We need the chassis plate of a small two-wheeled robot, one this year. Datum: its underside, x across, y rearward from the axle.

On top, two switches take M2.5 screws at x ±6.85 and ±16.35, y -9.8; their cases reach forward to y -17.4. A circuit board stands 1.6 mm above the plate on M2.5 screws at x ±18, y 8.8 and 28.4. Its bare solder tails reach 0.8 mm down. Those screws end in round nuts, 5.5 across and 2.2 high, under the plate. A battery hangs 2.8 mm below on a 25 mm square of tape centred at y 36.

Two motors are glued under it along the axle. A block below supports it from y -4.6 to 17 and takes two 3 mm countersunk screws at x 0, y 0 and 13. The tyres' inner faces turn at x ±24.5. A finger presses 50 N on the board's middle. Indoor use.

The bare solder tails hang 0.8 mm above this plate, so it should not conduct. One piece should need no tooling either. I rout it from 3 mm MDF.

It runs from y -18 to 50, which covers the switches in front and the tape behind. At 45 mm wide it stays 2 mm clear of each tyre. Half the finger's load, 25 N, reaches the rear board screws, 11.4 mm behind the block: 285 N mm over 67.5 mm³ is 4.2 MPa, which MDF bears.

The M2.5 holes are 2.9 mm. Under the board's four, seats 6 mm across and 1.8 mm deep sink the round nuts, which then stand only 0.4 mm out of the plate, toward the battery. 1.2 mm of MDF is left over each seat. The two 3.4 mm holes on the centreline are countersunk to 6 mm on top, so that the rear screw's head stays below the solder tails. The seats are cut after turning the plate over.

The model, in CadQuery:

```python
"""Plate."""

import cadquery as cq

PLATE_W, PLATE_L, PLATE_T = 45, 68, 3
PLATE_FRONT = -18
M25_HOLE, M3_HOLE = 2.9, 3.4  # ISO 273, medium: in the plate
NUT_SEAT_D, NUT_SEAT_DEPTH = 6, 1.8  # sinks the board's nuts, so that no steel comes near the battery
BLOCK_SCREW_HEAD = 6
SWITCH_X, SWITCH_Y = 11.6, -9.8
SWITCH_PITCH = 9.5
BLOCK_SCREWS = [(0, 0), (0, 13)]
BOARD_Y = 18.6
BOARD_SCREWS = [(x, y) for y in (-9.8, 9.8) for x in (-18, 18)]


def switch_screws():
    return [(side * SWITCH_X + k * SWITCH_PITCH / 2, SWITCH_Y) for side in (-1, 1) for k in (-1, 1)]


def board_screws():
    return [(x, BOARD_Y + y) for x, y in BOARD_SCREWS]


nut_seats = cq.Workplane("XY").pushPoints(board_screws()).circle(NUT_SEAT_D / 2).extrude(NUT_SEAT_DEPTH)

plate = (
    cq.Workplane("XY", origin=(0, PLATE_FRONT, 0))
    .box(PLATE_W, PLATE_L, PLATE_T, centered=(True, False, False))
    .faces(">Z")
    .workplane(origin=(0, 0, 0))
    .pushPoints(switch_screws() + board_screws())
    .hole(M25_HOLE)
    .pushPoints(BLOCK_SCREWS)
    .cskHole(M3_HOLE, BLOCK_SCREW_HEAD, 90)
    .cut(nut_seats)
)

result = plate
```
